This is the main plate of a small indoor racing quadcopter. It joins four motors to a central stack of electronics. Datum: the plate's centre, nose toward -y.

- Motors stand on top, 40 mm out on the four diagonals. Each is held from below by three M1.4 x 4 screws on a 6.6 mm circle, one of them pointing outward. The motor's threads are 2.2 mm deep and the screws must not bottom.
- Each motor's shaft ends level with its mounting face and must turn freely.
- Four M2 stack screws pass at 18.03 mm from the centre, on the x and y axes.
- A 10 mm square radio module, turned 45 degrees, rises through the middle with its wires.
- Three 1 mm leads lie side by side along each arm, 3.3 mm wide in all.
- Load: 20 N down on any one motor; frequent crashes.
- Propellers of 45 mm blow down past the arms.
- As light as these loads allow. The shop routes plate and holds no carbon sheet.
- 500 a year.

Twenty newtons at the end of a thin arm decides the material. With no carbon sheet, I take 7075-T6, routed from 2 mm plate, then tumbled and anodised black.

The arms are 4.8 mm wide: room for the 3.3 mm of leads, with little in the propellers' wind. At the end of the root fillet, 22.3 mm from the motor, the stress is 445 N mm / 3.2 mm³ = 139 MPa, against a yield near 500. At 2 mm thick, the M1.4 x 4 screws enter 2 mm of the motor's 2.2 mm thread.

The motor pads are rounded triangles that follow the three screws and leave 1.7 mm of metal outside each hole. A 3 mm hole frees the shaft's end.

The core is a 31.5 mm square with a corner forward, so that its corners carry the stack screws. An 18 mm window takes the radio module and removes weight. Inside corners have radii of 2 mm or more, which a router cutter can follow.

CAD program (build123d, mm):

```python
"""Frame."""

from math import hypot, sqrt
from build123d import *

DIAGONAL = 80
MOTOR_R = DIAGONAL / 2
FRAME_T = 2
ARM_W = 4.8
ARM_ROOT_R = 2
ARM_FLARE, ARM_FLARE_R = 6.8, 7  # from the motor's centre
PAD_SIDE = 4.1  # motor centre to each side of its triangular pad
PAD_TIP_R, PAD_SHOULDER, PAD_SHOULDER_R = 1.8, 2, 2.5
FRAME_WINDOW = 18  # takes the receiver
FRAME_WINDOW_R = 3
CLIP_RELIEF_D = 3  # under the shaft's end
MOTOR_PCD = 6.6  # standard micro motor face, 3 x M1.4
MOTOR_HOLE_D = 1.5
ARMS = {"front right": 225, "front left": 315, "rear left": 45, "rear right": 135}
STACK = 25.5
STACK_TURN = 45
STACK_R = STACK / sqrt(2)
CORNER_R = 3
CORE = STACK + 2 * CORNER_R
M2_FRAME_D = 2.1

with BuildPart() as frame:
    with BuildSketch() as plan:
        RectangleRounded(CORE, CORE, CORNER_R, rotation=STACK_TURN)
        with PolarLocations(MOTOR_R / 2, len(ARMS), STACK_TURN):
            Rectangle(MOTOR_R, ARM_W)
        fillet([v for v in plan.vertices() if abs(hypot(v.X, v.Y) - hypot(CORE / 2, ARM_W / 2)) < 0.01], ARM_ROOT_R)
        with BuildSketch(mode=Mode.PRIVATE) as pad:
            with BuildLine():
                half = [(2 * PAD_SIDE, 0), (-PAD_SHOULDER, (2 * PAD_SIDE + PAD_SHOULDER) / sqrt(3)), (-ARM_FLARE, ARM_W / 2), (-MOTOR_R / 2, ARM_W / 2)]
                Polyline(*half, *[(x, -y) for x, y in reversed(half) if y], close=True)
            make_face()
            for (x, _), radius in zip(half, (PAD_TIP_R, PAD_SHOULDER_R, ARM_FLARE_R)):
                fillet(pad.vertices().filter_by_position(Axis.X, x - 0.01, x + 0.01), radius)
        with PolarLocations(MOTOR_R, len(ARMS), STACK_TURN):
            add(pad.sketch)
        RectangleRounded(FRAME_WINDOW, FRAME_WINDOW, FRAME_WINDOW_R, rotation=STACK_TURN, mode=Mode.SUBTRACT)
    extrude(amount=-FRAME_T)
    with PolarLocations(STACK_R, 4):
        Hole(M2_FRAME_D / 2)
    with PolarLocations(MOTOR_R, len(ARMS), STACK_TURN):
        Hole(CLIP_RELIEF_D / 2)
        with PolarLocations(MOTOR_PCD / 2, 3):
            Hole(MOTOR_HOLE_D / 2)

result = frame.part
```
